This member ties the two sides of a treadmill deck together at the front and carries the motor.

- It hangs beneath two side members, 25 mm wide and 540 mm between centres, and is welded to their undersides.
- The motor with flywheel and bracket weighs about 7.5 kg. It sits on two lugs welded on top of the member, with its middle 103 mm left of centre and its axis 95 mm behind the member's and 59 mm above it.
- The motor turns at up to 6,300 rpm, and the member must not resonate with it.
- A controller bracket is screwed on top, 50 and 222 mm right of centre; a belly pan is screwed on below, 200 mm each side. All are 4.2 mm tapping screws.
- The pan leaves 50 mm of height.
- 50,000 a year.

At 6,300 rpm the motor shakes its support at 105 Hz, so stiffness matters here more than strength. A square tube of 40 × 40 × 2 mm has a second moment of about 70,000 mm⁴. With 7.5 kg at 167 mm from one end of a 540 mm span, it resonates in bending at about 140 Hz if the ends are hinged and 300 Hz if they are built in. Welded ends lie between, so in bending alone it stays above the motor. A 25 mm tube would range from 65 to 140 Hz, across the running speed.

But the motor's axis lies 112 mm from the tube's, so the motor also twists it. With a torsion constant of about 110,000 mm⁴ and ends held against twist, a 2 mm wall offers the motor 6,200 N/mm in twist, on top of 6,100 N/mm in bending with hinged ends or 29,000 N/mm with built-in ones. The two give way one after the other, which brings the resonance down to about 100 to 130 Hz. Such a tube can therefore resonate with the motor at full speed. So the wall is 4 mm, which raises the second moment to about 111,000 mm⁴ and the torsion constant to about 194,000 mm⁴. The tube then offers 10,900 N/mm in twist, and 9,700 N/mm in bending with hinged ends or 46,000 N/mm with built-in ones, which gives about 130 to 170 Hz in the same 40 × 40 mm. The side members yield in twist too and lower these figures, so the first welded frame must be tapped for its frequency with the motor on; if that is not well above 105 Hz, the pan leaves room for a tube 50 mm deep. A lower frequency won't do, since the motor meets it at a lower speed.

Mild steel S235 is enough, since a better grade is no stiffer. The tube is sawn to 556 mm, which stops 4.5 mm short of each side member's outer face and leaves a ledge for the weld. The pilots are 3.8 mm, to suit the thick steel, and are drilled through one wall each, two above and two below.

CAD program (CadQuery, mm):

```python
"""Front cross tube."""

import cadquery as cq

PILOT = 3.8  # for 4.2 mm tapping screws in the 4 mm wall
FRAME_W = 25
CROSS_WALL = 4  # with 2 mm it could resonate with the motor at full speed
CROSS_HALF = 278
PAN_SCREW_X = 200
CROSS_W = (FRAME_W, 40)
TRAY_SCREW_X = (50, 222)


def box_section(w, h, wall, length):
    outer = cq.Workplane("XY").box(length, w, h).edges("|X").fillet(2 * wall)
    inner = cq.Workplane("XY").box(length, w - 2 * wall, h - 2 * wall).edges("|X").fillet(wall)
    return outer.cut(inner)


def cross_tube_holes(w):
    tray = cq.Workplane("XY").pushPoints([(x, 0) for x in TRAY_SCREW_X]).circle(PILOT / 2).extrude(w / 2)
    pan = cq.Workplane("XY").pushPoints([(-PAN_SCREW_X, 0), (PAN_SCREW_X, 0)]).circle(PILOT / 2).extrude(-w / 2)
    return tray, pan


w = CROSS_W[1]

tube = box_section(w, w, CROSS_WALL, 2 * CROSS_HALF)
for holes in cross_tube_holes(w):
    tube = tube.cut(holes)

result = tube
```
